Beading hides the front edges of a painted dresser case. This length covers the top edge and both rounded upper corners.

Datum: midway between the centres of the two corner roundings, on the case's front plane.

- Corner centres at x = ±570. The case's edge there is a ring of 30 mm outer and 12 mm inner radius.
- Between them the top board's edge runs from 12 to 30 mm above the datum.
- Straight side beads, 18 wide, come up to the datum's level and butt against this part.
- Drawer fronts move in and out within the inner outline, 2 mm clear of it.
- The front legs stand 6 mm ahead of the case; the beading should end flush with them.
- Exposed to knocks and sleeves; no sharp edges.
- 120 a year, with no special tooling.

Joints in the corners would show through paint, and solid wood cut round a bend has weak short grain. So the bead is routed in one piece from MDF, which has no grain, with both corners included. The blank is only 1,200 x 30 mm, so little sheet is lost.

It is 18 mm wide all round and follows the case's edge exactly. That hides the joints between top and corners and keeps the drawers' 2 mm clearance. It is 6 mm thick, to finish flush with the legs.

Both front edges are rounded to 5 mm. That leaves 1 mm of straight side against the case and a flat 8 mm wide in front.

The ends are cut square at the level of the corner centres, where the straight beads take over. It carries no load, so glue alone holds it.

The part in FreeCAD (millimetres):

```python
"""Top bead. Runs along the top and round both corners. Origin: midway between the corners' centres, on its back."""

import math

import FreeCAD as App
import Part
from FreeCAD import Vector

WIDTH = 1200
BOARD, CORNER_R = 18, 30
BEAD_T, BEAD_R = 6, 5

corner_x = WIDTH / 2 - CORNER_R
inner_r = CORNER_R - BOARD
s = math.sqrt(0.5)


def arc(a, b, c):
    return Part.Arc(Vector(*a), Vector(*b), Vector(*c)).toShape()


def line(a, b):
    return Part.LineSegment(Vector(*a), Vector(*b)).toShape()


outline = Part.Wire([
    arc((-corner_x - CORNER_R, 0, 0), (-corner_x - CORNER_R * s, CORNER_R * s, 0), (-corner_x, CORNER_R, 0)),
    line((-corner_x, CORNER_R, 0), (corner_x, CORNER_R, 0)),
    arc((corner_x, CORNER_R, 0), (corner_x + CORNER_R * s, CORNER_R * s, 0), (corner_x + CORNER_R, 0, 0)),
    line((corner_x + CORNER_R, 0, 0), (corner_x + inner_r, 0, 0)),
    arc((corner_x + inner_r, 0, 0), (corner_x + inner_r * s, inner_r * s, 0), (corner_x, inner_r, 0)),
    line((corner_x, inner_r, 0), (-corner_x, inner_r, 0)),
    arc((-corner_x, inner_r, 0), (-corner_x - inner_r * s, inner_r * s, 0), (-corner_x - inner_r, 0, 0)),
    line((-corner_x - inner_r, 0, 0), (-corner_x - CORNER_R, 0, 0)),
])
bead = Part.Face(outline).extrude(Vector(0, 0, BEAD_T))

# both long front edges, not the cut ends
front_edges = [
    e for e in bead.Edges
    if e.CenterOfMass.z > BEAD_T - 0.001 and e.CenterOfMass.y > 0.001
]
bead = bead.makeFillet(BEAD_R, front_edges)

result = bead
Part.show(result)
```
